On a robot's lift, this part joins an upright carriage plate, a column and a ball nut. From the column's axis: the plate's top edge spans x = -33 to -18, y = ±88, with M6 threads at (-25.5, ±14 and ±65) and 4.03 mm holes at (-25.5, ±27) for two 4 mm dowels, which are pressed into the table. Two gussets below have M5 threads at x = -2 and 18, y = ±31. The column's foot is 104 mm across, with an 86 mm recess and six M5 threads on a 95 mm circle at 20, 90, 160, 200, 270 and 340 degrees; cables pass up inside it. The 16 mm screw stands at (7, 76) and comes in sideways from +x after the carriage is on its rails. Its nut flange, 48 mm along x and 40 mm along y, has six 5.5 mm holes on a 38 mm circle; the four at 45 degrees to x take M5 screws. It bolts on from below and pushes with up to 1,100 N. At the top of the lift two buffers, 20 mm across, meet the table's upper face at (-25.5, ±77). Make 150 a year.

The table must hold the column square and take the nut's push off-centre. It is milled from 20 mm 6061 plate and is 15 mm thick, 17 mm over the boss. The screw stands 25 mm from the plate's face, so the root sees 1,100 N x 25 mm = 27.5 N m. Over only 40 mm of width that is 18 MPa.

A round part of 53 mm radius carries the column. A boss of 85.85 mm, 2 mm high, centres it. A window of 34 x 46 mm lets the cables through.

For the screw there is an 18 mm slot, open towards +x, because a closed hole couldn't take it sideways. The nut has no pilot: it finds its place before its screws are tightened, so it doesn't force the screw against the rails.

The screw heads over the plate and gussets are sunk. Inner corners of the outline are rounded to 6.5 mm for the cutter.

The model, in build123d:

```python
"""Carriage table. Carries the column on a pilot. The ball screw enters through a slot, and its nut finds its own place under the table."""

import math
from build123d import *

CLEAR = {2: 2.4, 3: 3.4, 4: 4.5, 5: 5.5, 6: 6.6, 8: 9}
COUNTERBORE = {3: 6, 4: 8, 5: 10, 6: 11}
DOWEL = 4
DOWEL_TIGHT = DOWEL - 0.03
MILLED_FIT = 0.15
STEP = -78
SHEET = 1.5
SPINE_BACK = STEP + SHEET
SPINE_T = 15
SPINE_FACE = SPINE_BACK + SPINE_T
RAIL_SEAT = 1.5
RAIL_X = SPINE_FACE - RAIL_SEAT
BLOCK_H = 30
TABLE_T = 15
TABLE_R = 53
TABLE_BOSS = 86
TABLE_BOSS_H = 2
TABLE_WINDOW = (34, 46)
PLATE_X = RAIL_X + BLOCK_H
PLATE_T = 15
PLATE_HALF = 88
PLATE_MID, PLATE_FACE = PLATE_X + PLATE_T / 2, PLATE_X + PLATE_T
GUSSET_Y = 31
TABLE_SCREWS = [(PLATE_MID, y) for y in (-65, -14, 14, 65)]
TABLE_DOWELS = [(PLATE_MID, y) for y in (-27, 27)]
GUSSET_TOP = (16, 36)
GUSSET_SCREWS = [(PLATE_FACE + x, s * GUSSET_Y) for s in (-1, 1) for x in GUSSET_TOP]
SCREW_AT = (7, 76)
SCREW_D = 16
NUT_FLANGE = 48
NUT_FLATS = 40
NUT_PCD = 38
TUBE_PCD = 95
TUBE_ANGLES = (20, 90, 160, 200, 270, 340)
POCKET_R = 6.5
LOW = (Align.CENTER, Align.CENTER, Align.MIN)
HIGH = (Align.CENTER, Align.CENTER, Align.MAX)
CENTRE = [(0, 0)]


def top(z, points):
    return [Pos(x, y, z) for x, y in points]


def polar(r, angle):
    return r * math.cos(math.radians(angle)), r * math.sin(math.radians(angle))


def circle_of(pcd, count, start=0):
    return [polar(pcd / 2, start + 360 * k / count) for k in range(count)]


def about(centre, points):
    return [(centre[0] + a, centre[1] + b) for a, b in points]


def drill(places, d, depth):
    with Locations(*places):
        Cylinder(d / 2, depth, align=HIGH, mode=Mode.SUBTRACT)


def counterbore(places, d, depth, sink):
    drill(places, CLEAR[d], depth)
    drill(places, COUNTERBORE[d], sink)


def disc(d, z0, z1, at=CENTRE, mode=Mode.ADD):
    with Locations(*top(z0, at)):
        Cylinder(d / 2, z1 - z0, align=LOW, mode=mode)


TUBE_SCREWS = [polar(TUBE_PCD / 2, a) for a in TUBE_ANGLES]
NUT_SCREWS = about(SCREW_AT, circle_of(NUT_PCD, 4, 45))

reach, back = SCREW_AT[0] + NUT_FLANGE / 2, SCREW_AT[1] + NUT_FLATS / 2
with BuildPart() as table:
    with BuildSketch() as plan:
        Circle(TABLE_R)
        Polygon((PLATE_X, -PLATE_HALF), (PLATE_FACE, -PLATE_HALF), (PLATE_FACE, 0), (reach, 0), (reach, back), (PLATE_FACE, back), (PLATE_FACE + PLATE_HALF - back, PLATE_HALF), (PLATE_X, PLATE_HALF), align=None)
        offset(amount=POCKET_R)
        offset(amount=-POCKET_R)
        with Locations((reach, SCREW_AT[1])):
            SlotCenterToCenter(NUT_FLANGE, SCREW_D + 2, mode=Mode.SUBTRACT)
    extrude(amount=TABLE_T)
    disc(TABLE_BOSS - MILLED_FIT, TABLE_T, TABLE_T + TABLE_BOSS_H)
    high = TABLE_T + TABLE_BOSS_H
    with BuildSketch():
        RectangleRounded(*TABLE_WINDOW, POCKET_R)
    extrude(amount=high, mode=Mode.SUBTRACT)
    drill(top(TABLE_T, NUT_SCREWS), 5, TABLE_T)
    drill(top(TABLE_T, TUBE_SCREWS), CLEAR[5], TABLE_T)
    counterbore(top(high, TABLE_SCREWS), 6, high, 9)
    counterbore(top(high, GUSSET_SCREWS), 5, high, 9)
    drill(top(high, TABLE_DOWELS), DOWEL_TIGHT, high)

result = table.part
```
